A chuck's air cylinder needs a piston that pulls a stem rearward to clamp and pushes it forward to open. The bore is 130 mm, and the end stops lie 26.5 mm apart for a stroke of 11.5 mm. With the piston on its rear stop, heights count forward from that stop: the bore is full size only beyond 6.8 mm, and the stem ends at 10 mm. The stem is 44.95 mm across with a 25 mm bore. A fixed tube of 24.9 mm passes through everything. Air at up to 7 bar acts on either side, which gives 8.2 kN of pull or 8.9 kN of push, and it must be able to spread over the piston at both stops. The stem joint must not leak between the chambers. 300 pistons a year are required.

The stops and the stroke fix the thickness at 15 mm. The piston is C45; its rim, pocket and both grooves are turned in one chucking, then it is faced and drilled.

Only a 60 mm hub touches the stops. Outside it both faces are 1 mm lower, so air reaches all the area beyond the hub at once. At 7 bar that starts the piston with 7.3 kN either way, and the full force follows as the hub leaves its stop. The rim is 129.9 mm across. Its 3 mm O-ring sits toward the front, with the groove starting 7.5 mm from the rear face; a central groove would let the seal's edge reach the bore's widened mouth.

The stem enters a 5 mm deep pocket, where a 1.5 mm O-ring seals the joint. Six M5 screws on a 35 mm circle hold it, with their heads in a 5.4 mm deep recess at the rear. The web between is 4.6 mm thick. With 8.2 kN acting over about 5 mm of lever, it bends to roughly 80 MPa, which is low for C45. The 26 mm bore clears the fixed tube.

CAD program (CadQuery, mm):

```python
"""Piston plate."""

import cadquery as cq

EDGE = 0.5
LOOSE = 0.1
CLEARANCE = {3: 3.4, 4: 4.5, 5: 5.5, 8: 9, 10: 11}
GLAND = {1.5: (1.2, 2), 1.78: (1.4, 2.4), 2: (1.6, 2.7), 3: (2.5, 4)}   # O-ring cord: depth and width of its groove
INNER_M = 5
INNER_SINK = 5.4
CYLINDER_D, STEM_D, TUBE_D = 130, 45, 25
PISTON_T, PISTON_HUB_D, PISTON_RELIEF, PISTON_POCKET, PISTON_SEAL_AT = 15, 60, 1, 5, 9.5
PISTON_SCREW_R = 17.5


def turned(outside, inside):
    """Revolves an outside and a bore, both as (radius, height) from rear to front."""
    return (
        cq.Workplane("XZ")
        .polyline([*outside, *reversed(inside)])
        .close()
        .revolve(360, (0, 0, 0), (0, 1, 0))
    )


def groove(face_d, root_d, z, width):
    z0, z1 = z - width / 2, z + width / 2
    return turned([(face_d / 2, z0), (face_d / 2, z1)], [(root_d / 2, z0), (root_d / 2, z1)])


def shaft_gland(bore_d, cord, z):
    return bore_d, bore_d - 2 * GLAND[cord][0], z, GLAND[cord][1]


def bore_gland(bore_d, cord, z):
    return bore_d, bore_d + 2 * GLAND[cord][0], z, GLAND[cord][1]


PISTON_R, PISTON_BORE = (CYLINDER_D - LOOSE) / 2, TUBE_D + 1
PISTON_OUTSIDE = [(PISTON_HUB_D / 2, 0), (PISTON_HUB_D / 2 + PISTON_RELIEF, PISTON_RELIEF),
                  (PISTON_R - 2 * EDGE, PISTON_RELIEF), (PISTON_R, PISTON_RELIEF + 2 * EDGE),
                  (PISTON_R, PISTON_T - PISTON_RELIEF - 2 * EDGE), (PISTON_R - 2 * EDGE, PISTON_T - PISTON_RELIEF),
                  (PISTON_HUB_D / 2 + PISTON_RELIEF, PISTON_T - PISTON_RELIEF), (PISTON_HUB_D / 2, PISTON_T)]
PISTON_INSIDE = [(STEM_D / 2 + EDGE, 0), (STEM_D / 2, EDGE), (STEM_D / 2, INNER_SINK),
                 (PISTON_BORE / 2, INNER_SINK), (PISTON_BORE / 2, PISTON_T - PISTON_POCKET),
                 (STEM_D / 2, PISTON_T - PISTON_POCKET), (STEM_D / 2, PISTON_T - EDGE), (STEM_D / 2 + EDGE, PISTON_T)]
PISTON_STEM_SEAL = PISTON_T - PISTON_POCKET / 2
PISTON_GLANDS = shaft_gland(CYLINDER_D, 3, PISTON_SEAL_AT), bore_gland(STEM_D, 1.5, PISTON_STEM_SEAL)

piston = turned(PISTON_OUTSIDE, PISTON_INSIDE)
for each in PISTON_GLANDS:
    piston = piston.cut(groove(*each))
piston = (
    piston.copyWorkplane(cq.Workplane("XY", origin=(0, 0, PISTON_T)))
    .polarArray(PISTON_SCREW_R, 0, 360, 6)
    .hole(CLEARANCE[INNER_M])
)

result = piston
```
